Job: a short cross member low in the body of a battery-driven field robot. Four are used. Two carry the battery tray and two carry the electronics plate, and one design should do for both.

It fits between two inner rails, 25 mm high, whose facing sides are 405 mm apart. Top and bottom must be level with theirs, since a floor sheet lies flat underneath.

The batteries and tray weigh 30 kg, rest on two bearers over the middle 330 mm, and jolt to 3 g. The electronics plate lies flat on the other two and is held by M6 screws from above, 158 mm either side of the middle. Nothing may stand proud of the top. We build 80 a year.

At 3 g each bearer under the batteries carries 30 × 9.81 × 3 / 2 = 441 N. Spread over 330 mm of a 405 mm span, that bends it with 26 N m. A 25 × 25 × 1.5 mm square tube in S235 sees about 27 MPa, so the thin wall is plenty, and 25 mm is the height the rails ask for.

The tube is sawn to 405 mm and welded between the rails. Two 9 mm holes at ±158 mm, in the top wall only, take countersunk blind rivet nuts. The 10.5 mm countersink lets their heads lie flush, so that a plate or tray sits flat. Under the tray the two holes stay unused, which costs less than keeping a second version.

CAD program (build123d, mm):

```python
"""Floor bearer."""

from collections import namedtuple
from math import radians, tan
from build123d import *

X = Vector(1, 0, 0)
Z = Vector(0, 0, 1)
ON_BASE = (Align.CENTER, Align.CENTER, Align.MIN)
CUT = Mode.SUBTRACT
Bore = namedtuple("Bore", "at along d depth thread thread_depth sink", defaults=(None, 0, 0))  # a drilled hole, perhaps tapped or countersunk
TUBE = 25
THIN_WALL = 1.5
TUBE_R = 3
INNER_X = 215
FLOOR_BEARER_L = 2 * INNER_X - TUBE
RIVET_NUT = {6: (9, 13, 13), 8: (11, 15, 15)}  # body, flange, depth of the thread under the flange
FLUSH_NUT_D = 10.5
EPLATE_SCREW_X = 158


def wall_holes(xs, face, d, size=TUBE, through=False, sink=0):
    """Holes at xs along a square tube, from the face that looks toward `face`: in that wall alone, or through both."""
    return [Bore(X * x + face * (size / 2), -face, d, size + d if through else size / 3, sink=sink) for x in xs]


def flush_nut_holes(xs, face):
    return wall_holes(xs, face, RIVET_NUT[6][0], sink=FLUSH_NUT_D)


Tube = namedtuple("Tube", "size wall r length holes mitres", defaults=((0, 0),))
THIN = (TUBE, THIN_WALL, TUBE_R)
FLOOR_BEARER = Tube(*THIN, FLOOR_BEARER_L, flush_nut_holes((-EPLATE_SCREW_X, EPLATE_SCREW_X), Z))


def half_section(*points):
    """The closed outline (radius, z) of a round piece, to be revolved about z."""
    with BuildSketch(Plane.XZ) as outline:
        Polygon(*points, align=None)
    return outline.sketch


def rod(d, start, end, mode=Mode.ADD):
    """A cylinder between two points, or between two heights on the z axis."""
    start, end = (Z * p if isinstance(p, (int, float)) else Vector(p) for p in (start, end))
    with Locations(Plane(start, z_dir=end - start)):
        Cylinder(d / 2, (end - start).length, align=ON_BASE, mode=mode)


def drill(bores):
    """Drilled holes, with their 118 degree point beyond the depth; a thread is drawn at its major diameter."""
    for b in bores:
        hole = half_section((0, 0), (b.d / 2, 0), (b.d / 2, b.depth), (0, b.depth + b.d / 2 / tan(radians(59))))
        revolve(Plane(b.at, z_dir=b.along) * hole, Axis(b.at, b.along), mode=CUT)
        if b.sink:
            revolve(Plane(b.at, z_dir=b.along) * half_section((0, 0), (b.sink / 2, 0), (0, b.sink / 2)), Axis(b.at, b.along), mode=CUT)
        if b.thread:
            rod(b.thread.d, b.at, b.at + b.along * b.thread_depth, CUT)


tube = FLOOR_BEARER

with BuildPart() as part:
    with BuildSketch(Plane.YZ):
        RectangleRounded(tube.size, tube.size, tube.r)
        RectangleRounded(tube.size - 2 * tube.wall, tube.size - 2 * tube.wall, tube.r - tube.wall, mode=CUT)
    extrude(amount=tube.length / 2 + tube.size, both=True)
    for end, mitre in zip((-1, 1), tube.mitres):
        split(bisect_by=Plane(X * (end * tube.length / 2), z_dir=Vector(1, -tan(radians(mitre)), 0) * -end))
    drill(tube.holes)

result = part.part
```
